This is the underside of a drone's removable left outer wing panel, which a foam core, end ribs and a carbon spar support from inside. From the leading edge at the inboard end, the panel runs 885 mm outboard. Its chord tapers from 338 to 217 while the leading edge sweeps back 83; the section is 12.5% thick with 3% camber. An aileron fills the trailing edge from 265 to 865 outboard, on a hinge line 257 to 250 aft. A servo tray, 59 by 57.5, lies flush in the surface, centred 522 out and 201 aft. A fastener boss, 8 across, comes through at 875 out and 171 aft. The upper skin meets this one at leading and trailing edge. It lives outdoors, and 100 are needed a year.

The spar takes most of the bending and the core holds off buckling, but the skins work too: they share the bending, at about 5 MPa in a 3.8 g pull-up, and take most of the twist, besides holding the shape. ASA sheet, 1 mm thick after forming, yields only near 40 MPa, so it does all that, and it stands sunlight. At 100 a year a vacuum-forming tool is affordable where an injection mould of this length is not.

The panel is split on its chord plane, so this half draws off an open tool without undercuts. The whole trailing edge is 2 mm thick: each skin keeps its full 1 mm there and needn't be feathered.

A router then cuts the openings. The aileron's starts 5 to 6 mm ahead of the hinge line. The tray has 0.5 mm of gap all round and the boss 0.3. Inside corners have a radius of 2.2, for the cutter and against cracks. Each end stops 0.5 short of the panel's end, so neighbouring skins don't touch.

CAD program (CadQuery, mm):

```python
"""Outer lower skin left."""

import math
import cadquery as cq

TRIM = 0.09
SKIN = 1
SEAM = 0.5
BOOM_X, SADDLE, TIP_X = 500, 35, 1420
CAMBER, INCIDENCE, THICK = 3, 2, 12.5
WING_EDGE = 2 * SKIN  # thickness of trailing edges
OUTBOARD = (BOOM_X + SADDLE, 22, 245, 338, THICK)
AT_TIP = (TIP_X, 105, 253, 217, THICK)
SKIN_GAP = 0.5
CUTOUT_CORNER = 2.2
LATCH_PITCH = 20
TIP_LATCH_Y = 193
HINGE_START, HINGE_END, HORN_X, ROD = (801, 279), (1399, 272), 1075, 62
GAP = 1
BIG_SERVO = (35.5, 15, 32, 43)
TRAY_T = 1.5
SERVO_SHAFT = 9
TRAY_X = (-47, 12)
Y, Z = cq.Vector(0, 1, 0), cq.Vector(0, 0, 1)
FAR = 700


def station_at(a, b, x):
    """The row at x on the straight taper through rows a and b."""
    return tuple(u + (v - u) * (x - a[0]) / (b[0] - a[0]) for u, v in zip(a, b))


def foil_point(station, f, side):
    """The point at fraction f of the chord, on the upper face (1), the lower face (-1) or the mean line (0)."""
    x, y, z, chord, thick = station
    rise = CAMBER / 100 * chord * 6.2 * f * (1 - f) * (1 - 0.8 * f + 0.2 * f * f) + side * (thick / 200 * chord * fullness(f) + f * WING_EDGE / 2)
    a = math.radians(INCIDENCE)
    return cq.Vector(x, y + f * chord * math.cos(a) + rise * math.sin(a), z - f * chord * math.sin(a) + rise * math.cos(a))


def fullness(f):
    """Thickness of a NACA four-digit section at fraction f of its chord, 1 where it is thickest."""
    return abs(2.969 * math.sqrt(f) - 1.26 * f - 3.516 * f ** 2 + 2.843 * f ** 3 - 1.036 * f ** 4)


def foil_points(x, wall=0, aft=0.9, steps=12):
    """Points round an aerofoil from the lower trailing edge, or round the room in it, which ends at the fraction aft."""
    station = station_at(OUTBOARD, AT_TIP, x)
    point = lambda u: foil_point(station, u * u, math.copysign(1, u))
    end, points = math.sqrt(aft) if wall else 1, []
    for k in range(-steps, steps + 1):
        u = end * k / steps
        along = (point(min(u + 0.002, 1)) - point(max(u - 0.002, -1))).normalized()
        points.append(point(u) + cq.Vector(0, along.z, -along.y) * wall)
    return points


def wing_point(x, y, side=0):
    station = station_at(OUTBOARD, AT_TIP, x)
    return foil_point(station, (y - station[1]) / station[3], side)


def underside(x, y):
    """A place on the lower skin, whose z points out of it."""
    span = wing_point(x + 10, y, -1) - wing_point(x - 10, y, -1)
    chord = wing_point(x, y + 10, -1) - wing_point(x, y - 10, -1)
    return cq.Plane(wing_point(x, y, -1), xDir=span, normal=chord.cross(span))


# The chord plane, in which the skin lies
nose_point = foil_points(OUTBOARD[0])[12]
chord_line = foil_point(OUTBOARD, 1, 0) - nose_point
up = (foil_points(AT_TIP[0])[12] - nose_point).cross(chord_line)
CHORD_PLANE = cq.Plane(nose_point, xDir=chord_line.cross(up), normal=up)


def wing_solid(x0, x1):
    wires = []
    for x in (x0, x1):
        points = [CHORD_PLANE.toLocalCoords(p) for p in foil_points(x)]
        face = cq.Edge.makeSpline(points, parameters=list(range(len(points))))
        wires.append(cq.Wire.assembleEdges([face, cq.Edge.makeLine(points[-1], points[0])]))
    return cq.Solid.makeLoft(wires, True)


def core(x0, x1, plinth=6):
    """The room under the lower skin, carried on through the chord plane; it lies about that plane."""
    rise = CHORD_PLANE.toLocalCoords(CHORD_PLANE.origin + Z) * plinth
    wires = []
    for x in (x0, x1):
        points = [CHORD_PLANE.toLocalCoords(p) for p in foil_points(x, SKIN, 1 - 0.7 * SKIN / OUTBOARD[3])[::-1]]
        face = cq.Edge.makeSpline(points, parameters=list(range(len(points)))).trim(12, len(points) - 1)
        nose, tail = points[12], points[-1]
        corners = [tail, tail + Y * (plinth / 12) + rise, nose - Y * (plinth / 12) + rise, nose]
        wires.append(cq.Wire.assembleEdges([face, *(cq.Edge.makeLine(a, b) for a, b in zip(corners, corners[1:]))]))
    return cq.Solid.makeLoft(wires, True)


# The aileron's hinge line
hinge_origin = wing_point(*HINGE_START)
hinge_axis = (wing_point(*HINGE_END) - hinge_origin).normalized()


def hinge(x):
    return hinge_origin + hinge_axis * ((x - hinge_origin.x) / hinge_axis.x)


def nose_radius(x):
    return wing_point(x, hinge(x).y, 1).z - hinge(x).z


def servo_tray():
    """The place of the aileron's servo tray, whose arm and horn are parallel and equally long."""
    horn, shaft_z = hinge(HORN_X), TRAY_T + BIG_SERVO[1] / 2
    skin = underside(HORN_X + sum(TRAY_X) / 2, horn.y - ROD + SERVO_SHAFT)
    inward = (hinge_axis * skin.zDir.dot(hinge_axis) - skin.zDir).normalized()
    hinge_z = (horn - skin.origin).dot(inward)
    hinge_y = math.sqrt(ROD ** 2 - (hinge_z - shaft_z) ** 2)
    return cq.Plane(horn - inward.cross(hinge_axis) * hinge_y - inward * hinge_z, xDir=hinge_axis, normal=inward)


def tray_ends(servo):
    return -SERVO_SHAFT - 11, servo[0] - SERVO_SHAFT + 11


def cutouts():
    """The openings in the skin, on its chord plane: for the aileron, servo tray and latch."""
    flat = lambda p: CHORD_PLANE.toLocalCoords(p).toTuple()[:2]
    edge = [hinge(x) - Y * (0.42 * nose_radius(x) + 2) for x in (HINGE_START[0] - GAP, HINGE_END[0] + GAP)]
    aileron = [flat(p) for p in (*edge, edge[1] + Y * 100, edge[0] + Y * 100)]
    y0, y1 = tray_ends(BIG_SERVO)
    tray_plane = servo_tray()
    tray = [flat(tray_plane.toWorldCoords((x, y, 0))) for x, y in (
        (TRAY_X[0] - SEAM, y0 - SEAM), (TRAY_X[1] + SEAM, y0 - SEAM), (TRAY_X[1] + SEAM, y1 + SEAM), (TRAY_X[0] - SEAM, y1 + SEAM))]
    latch = flat(underside(TIP_X, TIP_LATCH_Y).toWorldCoords((-LATCH_PITCH / 2, 0, 0.3)))
    return (
        cq.Sketch()
        .polygon([*aileron, aileron[0]])
        .polygon([*tray, tray[0]])
        .vertices()
        .fillet(CUTOUT_CORNER)
        .reset()
        .push([latch])
        .circle(4.3)
    )


def wing_skin():
    """The lower skin of the outer panel, about its chord plane."""
    x0, x1 = OUTBOARD[0], AT_TIP[0]
    below = cq.Workplane(origin=(SKIN_GAP, -FAR, -FAR)).box(x1 - x0 - 2 * SKIN_GAP, 2 * FAR, FAR - TRIM, centered=False)
    openings = cq.Workplane().placeSketch(cutouts()).extrude(-50)
    return (
        cq.Workplane(obj=wing_solid(x0 - 2, x1 + 2))
        .intersect(below)
        .cut(cq.Workplane(obj=core(x0 - 5, x1 + 5)))
        .cut(openings)
    )


result = wing_skin()
```
